- The piece carries a solid rubber tyre on a robot's driven wheel.
- Datum: the tyre's middle plane on the axle; outboard is positive, sizes in mm.
- Tyre: cured directly onto the piece, 248 inside, 300 outside, 58 wide.
- Hub: flange of 108 diameter with its face at +5; a 65.96 spigot runs on to +10; six M6 threads, 9 deep, on a 92 circle.
- A 65.6 diameter cap fills the same bore beyond the spigot and stands out to +20.5. It should not be the outermost point.
- The chassis plate lies at −42.
- Loads: 690 N upward shock, 300 N sideways at the ground, 50 N m of torque.
- Used outdoors on gravel, with knocks from kerbs.
- 200 a year are needed.

A 248 mm ring with a disc inside would turn most of a solid billet into chips, so it is sand-cast in A356, and only the tyre seat, ends, hub faces and bore are turned.

The disc is 6 mm thick and lies from +5 to +11. That puts it on the hub's face and leaves an 18 mm dish outside it, in which bolt heads and cap stay behind the tyre's edge. Sideways, 300 N at 150 mm gives 45 N m. At the hub flange's edge that bends the disc with 45,000 / (π × 54) = 265 N mm per mm, or 44 MPa, about half of what the alloy yields at as cast.

The ring is 7 mm thick at its ends and 8 mm at the disc. That taper lets the pattern leave the sand, and 6 mm fillets feed the joint and spread its stress. The 66 mm bore centres on the spigot; the six 6.6 mm holes only clear the bolts.

The part in CadQuery (millimetres):

```python
"""Rim."""

import math
import cadquery as cq

CLEAR = {2: 2.4, 3: 3.4, 4: 4.5, 5: 5.5, 6: 6.6, 10: 10.5, 12: 12.5}
LEAD_IN = 0.5  # chamfer at bores and shaft ends


def circle_of(d, count, start=0):
    """Places evenly spaced on a circle of diameter d."""
    turns = [math.radians(start + 360 * k / count) for k in range(count)]
    return [(d / 2 * math.cos(a), d / 2 * math.sin(a)) for a in turns]


TYRE_W = 58
RIM_D, RIM_WALL, WEB_T, DISH, RIM_FILLET = 248, 7, 6, 18, 6
WHEEL_BOLTS = circle_of(92, 6, 52)
PILOT_D = 66

WEB = (TYRE_W / 2 - DISH - WEB_T, TYRE_W / 2 - DISH)  # from the wheel's middle plane


def make_rim():
    half, out, lip, root = TYRE_W / 2, RIM_D / 2, RIM_D / 2 - RIM_WALL, RIM_D / 2 - RIM_WALL - 1
    corners = [
        (PILOT_D / 2, WEB[0]), (root, WEB[0]), (lip, -half), (out, -half), (out, half), (lip, half),
        (root, WEB[1]), (PILOT_D / 2, WEB[1])]
    lips = cq.selectors.BoxSelector((lip - 0.5, -half - 1, -1), (lip + 0.5, half + 1, 1))
    section = (
        cq.Sketch()
        .polygon(corners + corners[:1])
        .vertices("<X").chamfer(LEAD_IN).reset()
        .vertices(lips).chamfer(1).reset()
    )
    rim = (
        cq.Workplane("XZ")
        .placeSketch(section)
        .revolve(360, (0, 0, 0), (0, 1, 0))
        .edges("%CIRCLE")
        .filter(lambda e: math.isclose(e.radius(), root, abs_tol=1e-5))
        .fillet(RIM_FILLET)
    )
    bolt_holes = cq.Workplane("XY").pushPoints(WHEEL_BOLTS).circle(CLEAR[6] / 2).extrude(half)
    return rim.cut(bolt_holes)


result = make_rim()
```
